- Guides a sliding steel tube at the mouth of a fixed one, in a lifting column.
- Fixed tube: 45 x 80 mm outside with 4 mm corners, 41 x 76 inside. Datum: its rim.
- Sliding tube: 35 x 65 mm, corner radius 5, painted and greased, moving at 8 mm/s.
- Two M5 set screws come through the fixed tube's narrow sides, on their centre lines, 16 mm below the rim.
- Force from the sliding tube, with a hand pulling at its load: up to 1.6 kN on a wide side, 1.3 kN on a narrow one.
- The rim's cut edge must be covered.
- One per column, 1,000 columns a year.

Acetal slides well on greased, painted steel and can be moulded in one piece. A sleeve reaches 30 mm into the fixed tube, with 0.1 mm a side to sit and 0.2 for the sliding tube. A 3 mm lip with the fixed tube's outline covers the rim and stops the collar from dropping in. Even if only the lip bears, over the sliding tube's 25 mm flat, 1.3 kN is 17 N/mm², which acetal stands.

The gap between the tubes is uneven, so the sleeve is 2.7 mm thick on the wide sides but 5.2 on the narrow ones. Thick plastic sinks as it cools. Two grooves in each narrow side thin it to about 2.6 mm and leave a 9 mm rib between them, which holds the 5.4 mm hole for the screw.

Half a degree of draft, inside and out, lets it leave the mould lip first. The bore is therefore closest at the rim.

The part in CadQuery (millimetres):

```python
"""Guide collar, drawn upside down: the fixed tube's rim is at z = 0, and +z points down into the tube."""

import cadquery as cq

OUTER_W = 45
INNER_W = 35
OUTER_D = 80
OUTER_WALL = 2
OUTER_R = 4
INNER_D = 65
INNER_R = 5
LIP = 3
PIN_DOWN = 16
GUIDE_L = 30
GUIDE_PIN_HOLE = 5.4
DRAFT = 0.5
GUIDE_PLAY, GUIDE_SEAT = 0.2, 0.1  # a side, where a guide slides and where it sits; guides are graded to each lot of tube
GUIDE_GROOVE, GUIDE_RIB, GUIDE_WALL = 8, 9, 2.8


def rounded_block(width, depth, radius, height, taper=0):
    """A block with rounded corners, extruded from z = 0."""
    profile = cq.Sketch().rect(width, depth).vertices().fillet(radius)
    return cq.Workplane("XY").placeSketch(profile).extrude(height, taper=taper)


def guide_sleeve(pin_z, drilled, outer_play, inner_play):
    """The greased sleeve between the two tubes, rising from z = 0."""
    sleeve = rounded_block(
        OUTER_W - 2 * (OUTER_WALL + outer_play),
        OUTER_D - 2 * (OUTER_WALL + outer_play),
        INNER_R + 2,
        GUIDE_L,
        DRAFT,
    ).cut(
        rounded_block(INNER_W + 2 * inner_play, INNER_D + 2 * inner_play, INNER_R - 0.5, GUIDE_L, -DRAFT)
    )
    # grooves beside the screws even out the thick walls
    groove = rounded_block(
        GUIDE_GROOVE, OUTER_D - INNER_D - 2 * (OUTER_WALL + GUIDE_WALL), 1, GUIDE_L, -DRAFT
    ).val()
    grooves = (
        cq.Workplane("XY")
        .rarray(GUIDE_GROOVE + GUIDE_RIB, OUTER_D - 2 * OUTER_WALL, 2, 2)
        .eachpoint(lambda loc: groove.moved(loc))
    )
    sleeve = sleeve.cut(grooves)
    if drilled:
        pin_hole = (
            cq.Workplane("XZ", origin=(0, 0, pin_z))
            .circle(GUIDE_PIN_HOLE / 2)
            .extrude(OUTER_D, both=True)
        )
        sleeve = sleeve.cut(pin_hole)
    return sleeve


drilled = True

collar = (
    rounded_block(OUTER_W, OUTER_D, OUTER_R, -LIP)
    .cut(rounded_block(INNER_W + 2 * GUIDE_PLAY, INNER_D + 2 * GUIDE_PLAY, INNER_R - 0.5, -LIP))
    .union(guide_sleeve(PIN_DOWN, drilled, GUIDE_SEAT, GUIDE_PLAY))
)

result = collar
```
